An insulating sheet is wanted between the aluminium floor of an amplifier housing and the solder side of its 24 V circuit board, 400 a year. The floor is 95 mm wide and runs 167 mm back from the housing's front face; the board's underside is 5.4 mm above it, with leads reaching 1.2 mm and two screw heads 2.6 mm lower. A groove 1.0 mm high lies on the floor at the front, from 2.0 to 4.0 mm behind the front face. At 159.94 mm back, two M2.5 screws rise 44.45 mm either side of the middle. One carries a 4.5 mm spacer that stands on the sheet. Around the other, a toothed washer of 5.5 mm diameter must bite bare metal to earth the housing. Air reaches 40 °C.

The sheet has to insulate, lie flat and bear a clamped spacer without creeping, so it is 0.6 mm G10 glass-epoxy laminate. That slides easily into the 1.0 mm groove and leaves 3.6 mm below the lead ends and 2.2 mm below the screw heads.

It measures 161.3 x 95 mm. The front edge enters the groove by 1.6 mm and stops 0.4 mm short of the wall, so it cannot be forced into a bow. One 2.9 mm hole passes the screw under the spacer, which clamps the rear end; the sheet needs no fastener of its own.

At the earth screw a 9 x 6.5 mm notch clears the toothed washer by 0.7 mm at the nearest edge. The outline is routed, because a laser would char the resin and leave a conductive edge.

The part in build123d (millimetres):

```python
"""Liner. x runs forward from the circuit board's rear edge, 162.7 mm behind the housing's front face; y from the middle; z up from the floor."""

from build123d import *

M25_CLEAR = 2.9
PLUG_HOLES = [(2.76, -44.45), (2.76, 44.45)]
CASE_W = 95
WALL = 2
CASE_FRONT = 162.7
GROOVE_PLAY = 0.4
LINER_T, LINER_REAR, LINER_NOTCH = 0.6, -1, (9, 6.5)

with BuildPart() as liner:
    with BuildSketch():
        with Locations((LINER_REAR, -CASE_W / 2)):
            Rectangle(CASE_FRONT - WALL - GROOVE_PLAY - LINER_REAR, CASE_W, align=Align.MIN)
            Rectangle(*LINER_NOTCH, align=Align.MIN, mode=Mode.SUBTRACT)  # bares the earth seat
        with Locations(PLUG_HOLES[1]):
            Circle(M25_CLEAR / 2, mode=Mode.SUBTRACT)
    extrude(amount=LINER_T)

result = liner.part
```
